Three bundles of high-voltage tap leads, six leads in each, cross over the top of a transformer core on their way to a switch. They need a support there that keeps them off the core and apart. One per transformer, 300 a year.

The core's top is an earthed flat, 58 mm wide. From the middle of the support the bundles cross it at right angles, at −70, 0 and +70 mm. Elsewhere on their way they pass through 10 mm holes. Lugs are crimped on after the leads are threaded.

The insulation level is 75 kV impulse, which takes 30 mm of oil between bare parts. A 19 mm thick insulating comb for other leads is glued over the support at −35 mm; its slot is 30 mm wide and 58 mm high.

Everything is oven-dried, then stays in mineral oil of up to 100 °C. The only steady load is the weight of the leads.

Earthed metal has to stay 30 mm from these leads, so the cleat is a plain batten of densified wood, 180 × 30 × 52 mm. It insulates, stands the drying oven and hot oil, and can be glued to the core without a bolt.

- **Holes 36 mm up.** Their lower edge is 31 mm above the earthed core, just over the 30 mm that 75 kV needs. I count on that distance and not on the leads' own insulation.
- **70 mm apart.** That leaves 60 mm between the holes of two phases.
- **Closed 10 mm holes.** The lugs come on later, so the bundles can be threaded, and no cap or screw is needed to hold them.
- **30 mm deep.** It fits the comb's slot and stands well inside the 58 mm flat, with 14 mm free on each side for glue. The comb passes between two holes with 20 mm to spare.

Sawing to length and three drilled holes finish it.

CAD program (OpenSCAD, mm):

```openscad
// Tap cleat. Carries the tap leads over the upper yoke.

$fn = 96;

TAP_LANES = [-70, 70, 0];
TAP_CLEAT_Z = 36;
TAP_CLEAT_H = 52;
TAP_BORE = 10;
CLEAT_D = 30;

eps = 0.01;
cleat_l = 2 * max(TAP_LANES) + 40;

// Bore along y, through the full depth of the cleat
module tap_bore() {
    rotate([90, 0, 0])
        cylinder(d = TAP_BORE, h = CLEAT_D + 2 * eps, center = true);
}

difference() {
    translate([-cleat_l / 2, -CLEAT_D / 2, 0])
        cube([cleat_l, CLEAT_D, TAP_CLEAT_H]);

    for (x = TAP_LANES)
        translate([x, 0, TAP_CLEAT_Z])
            tap_bore();
}
```
